The job: carry torque from a worm gearbox to the toothed sector that tilts a welding table. Normal torque is 189 N m, and 313 in a jam.

Distances run outward from the sector's inner face. The sector is 25 mm wide, module 3, 20 degree pressure angle, cut as for 114 teeth, and its centre is 199.5 mm from the shaft's. From 37.5 to 62.5 there is a bearing of 30 mm bore that floats in its housing. From 106 to 226 lies the gearbox's hollow output, 28 H7, with a keyway for an 8 x 7 x 70 key. A loose spacer fills the gap between them, and an M10 screw with a washer pulls everything together from the outer end.

The shaft, with its bearing in place, is fitted from outside through an 80 mm hole. The gears run open in grease, among dust. 200 a year.

The centre distance asks for 19 teeth: 3 x (114 + 19) / 2 = 199.5. That is above the 17 at which undercutting begins, so the teeth need no profile shift. Their tips measure 63 mm and pass the 80 mm hole. A separate pinion would need another key, so I cut the teeth on the shaft, 29 mm wide, 2 more than the sector on each side.

Behind them a 36 mm shoulder locates the bearing, followed by a 30 mm seat and a 28 mm shank with the keyway. The shank ends 2 mm inside the hub, so the washer clamps the hub and not the shaft.

In a jam the teeth push with 313 / 0.0285 / cos 20° = 11.7 kN, 37.5 mm ahead of the bearing's middle. Bending there is 438 N m, or 165 MPa on 30 mm.

42CrMo4 takes this easily and lets the teeth be hardened against dust. The blank is turned, keyed and hobbed; the seats are ground last.

CAD program (CadQuery, mm):

```python
"""Tilt pinion shaft.

z runs outward from the free end of the teeth, which lies 2 mm inward of the sector's inner face.
"""

import math
import cadquery as cq

SIDE_T = 10
SIDE_Y = 250
MODULE, PRESSURE_ANGLE, BACKLASH, GEAR_T = 3, 20, 0.12, 25
SECTOR_TEETH = 114
TILT_TEETH = 19
TABLE_TEETH = 104
TURN_TEETH = 15
TURN_SHIFT = 0.3
SHIFT = {SECTOR_TEETH: 0, TILT_TEETH: 0, TABLE_TEETH: -TURN_SHIFT, TURN_TEETH: TURN_SHIFT}  # of each gear's profile, in modules
SECTOR_Y = -205
NMRV075 = dict(a=75, long=172, below=84, above=116, wide=108, hub=120, bore=28, reach=119, spigot=95, pcd=115)
FA_OUT = 111
KEY_W, KEY_H, KEY_LONG, KEYWAY_DEEP = 8, 7, 70, 4  # DIN 6885 A
END_TAP = 24
SUPPORT_BORE = 30
SUPPORT_W = 25
SUPPORT_FLOAT = 0.5
CARRIER_SEAT = 8
PITCH = {3: 0.5, 4: 0.7, 5: 0.8, 6: 1, 8: 1.25, 10: 1.5, 12: 1.75, 16: 2}
TAP_DRILL = {3: 2.5, 4: 3.3, 5: 4.2, 6: 5, 8: 6.8, 10: 8.5, 12: 10.2}


def polar(r, angle, about=(0, 0)):
    return about[0] + r * math.cos(math.radians(angle)), about[1] + r * math.sin(math.radians(angle))


SIDE_OUT = SIDE_Y + SIDE_T
TILT_BOX_Y = -SIDE_OUT - FA_OUT
TILT_SHAFT_Y = SECTOR_Y + 2
SUPPORT_Z = SIDE_OUT + TILT_SHAFT_Y + CARRIER_SEAT - SUPPORT_FLOAT - SUPPORT_W  # along the tilt shaft
TILT_HUB_Z = TILT_SHAFT_Y - TILT_BOX_Y - NMRV075["hub"] / 2
TILT_SHAFT = dict(count=TILT_TEETH, face=GEAR_T + 4, key=TILT_HUB_Z + NMRV075["hub"] / 2,
                  steps=[(36, SUPPORT_Z), (SUPPORT_BORE + 0.015, SUPPORT_Z + SUPPORT_W - 0.5), (NMRV075["bore"] - 0.02, TILT_HUB_Z + NMRV075["hub"] - 2)])


def turned(points):
    """A round piece from its (radius, z) outline."""
    return cq.Workplane("XZ").polyline(points).close().revolve(360, (0, 0), (0, 1))


def tip_d(count):
    return MODULE * (count + 2 + 2 * SHIFT[count])


def teeth(count):
    """Involute gear outline with a tooth on +X."""
    pitch, tip = MODULE * count / 2, tip_d(count) / 2
    base, root = pitch * math.cos(math.radians(PRESSURE_ANGLE)), tip - 2.25 * MODULE
    thick = MODULE * (math.pi / 2 + 2 * SHIFT[count] * math.tan(math.radians(PRESSURE_ANGLE))) - BACKLASH

    def involute(r):
        a = math.acos(min(base / r, 1))
        return math.degrees(math.tan(a) - a)

    def half(r):
        return math.degrees(thick / (2 * pitch)) + involute(pitch) - involute(r)

    low, step = max(base, root), 360 / count
    mid = (low + tip) / 2
    gear = cq.Workplane("XY").moveTo(*polar(root, -half(low)))
    for a in (k * step for k in range(count)):
        if low > root:
            gear = gear.lineTo(*polar(low, a - half(low)))
        gear = (
            gear.threePointArc(polar(mid, a - half(mid)), polar(tip, a - half(tip)))
            .threePointArc(polar(tip, a), polar(tip, a + half(tip)))
            .threePointArc(polar(mid, a + half(mid)), polar(low, a + half(low)))
        )
        if low > root:
            gear = gear.lineTo(*polar(root, a + half(low)))
        gear = gear.threePointArc(polar(root, a + step / 2), polar(root, a + step - half(low)))
    return gear.close()


def drill_depth(d, thread):
    return thread + 3 * PITCH[d]


def tapped(z, d, thread):
    """A blind tapped hole on the axis that runs along -z, as a tool to cut with."""
    r, deep = TAP_DRILL[d] / 2, drill_depth(d, thread)
    return turned([(0, z), (d / 2, z), (d / 2, z - thread), (r, z - thread), (r, z - deep),
                   (0, z - deep - r * math.tan(math.radians(20)))])


def shank_section(face, steps):
    """The stepped shank behind a pinion's teeth, each step with a lead-in."""
    points, z = [], face
    for d, end in steps:
        points += [(d / 2, z), (d / 2, end - 0.4), (d / 2 - 0.4, end)]
        z = end
    return points


def pinion_shaft(count, face, steps, key):
    """A pinion cut on its shaft; the shank fits a worm box's H7 hollow output."""
    d, end = steps[-1]
    keyway = (
        cq.Workplane("YZ")
        .workplane(offset=round(d) / 2 - KEYWAY_DEEP)
        .center(0, key)
        .slot2D(KEY_LONG, KEY_W, 90)
        .extrude(KEY_H)
    )
    return (
        teeth(count)
        .extrude(face)
        .union(turned([(0, face), *shank_section(face, steps), (0, end)]))
        .cut(keyway)
        .cut(tapped(end, 10, END_TAP))
    )


result = pinion_shaft(**TILT_SHAFT)
```
